A power screwdriver floats on a short linear rail, and the rail needs a rigid carrier on the machine's vertical slide. Heights below are from the slide module's foot, with the slide at the top; widths are from its centre plane.

The slide's front plate begins at 135 mm and has M4 threads 14 mm either side, at 150, 260 and 330. The rail is 12 mm wide and runs from 30 to 205, with M3 screws every 25 mm from 42.5. Its blocks are 27 mm wide, clear the rail's seat by 3 mm, and sit at 70 and 160. A spring bracket screws on with two M5, 10 mm either side at 222.5.

Driving pushes up with 81 N, about 70 mm in front of the plate. When the slide fetches a screw, a feeder's lid comes to 11 mm below our datum, and a finger's 25 mm must remain. 120 a year.

The rail starts 105 mm below the plate that supports it, so this is a bar with an overhang. It is milled from 6061 flat bar, 40 × 12 mm and 330 mm long, and anodised.

The feeder sets the lower end: 25 − 11 = 14 mm is the lowest allowed, and the bar ends at 15 mm. The upper end is at 345 mm, past the last screws.

The push tips the blocks with about 81 × 70 / 90 = 63 N each. The lower one acts 80 mm below the nearest screws. With I = 40 × 12³ / 12 = 5,760 mm⁴ the bar bends 0.03 mm there, even without the rail's help.

An M4 head is 4 mm high, but the blocks pass 3 mm over the bar, so the heads are sunk 5 mm. Their counterbores reach 17.9 mm from the centre, which the 40 mm width just encloses. The rail and bracket threads go right through.

The part in CadQuery (millimetres):

```python
"""Float base."""

import cadquery as cq


def both(size):
    return (-size, size)


def grid(xs, ys):
    return [(x, y) for x in xs for y in ys]


CLEAR = {3: 3.4, 4: 4.5, 5: 5.5, 6: 6.6, 8: 9}
COUNTERBORE = {3: 6.2, 4: 7.8, 5: 9.5, 6: 11}
RAIL_12 = dict(pitch=25)  # size 12 miniature guide
FLOAT_W, FLOAT_T, FLOAT_TRAVEL, FLOAT_SCREWS = 40, 12, 15, grid(both(14), (150, 260, 330))
FLOAT_Y = (15, 345)  # at the pick-up its lower end leaves a finger's 25 mm over the presenter, ISO 13854
FLOAT_RAIL = 175
FLOAT_RAIL_Y = 117.5
CARRIER_Y = (-25, 195)
ABUTMENT_SCREWS = grid(both(10), [12.5])
ABUTMENT_Y = CARRIER_Y[1] + FLOAT_TRAVEL


def row(pitch, count):
    return [(k - (count - 1) / 2) * pitch for k in range(count)]


def rail_holes(size, length):
    return row(size["pitch"], int((length - 20) // size["pitch"]) + 1)


bar = (
    cq.Workplane("XY", origin=(0, FLOAT_Y[0], 0))
    .box(FLOAT_W, FLOAT_Y[1] - FLOAT_Y[0], FLOAT_T, centered=(True, False, False))
    .edges("|Z")
    .fillet(2)
    .faces(">Z")
    .workplane(origin=(0, 0, FLOAT_T))
    .pushPoints(FLOAT_SCREWS)
    .cboreHole(CLEAR[4], COUNTERBORE[4], 5)
    .pushPoints([(0, FLOAT_RAIL_Y + y) for y in rail_holes(RAIL_12, FLOAT_RAIL)])
    .hole(3)
    .pushPoints([(x, ABUTMENT_Y + y) for x, y in ABUTMENT_SCREWS])
    .hole(5)
)

result = bar
```
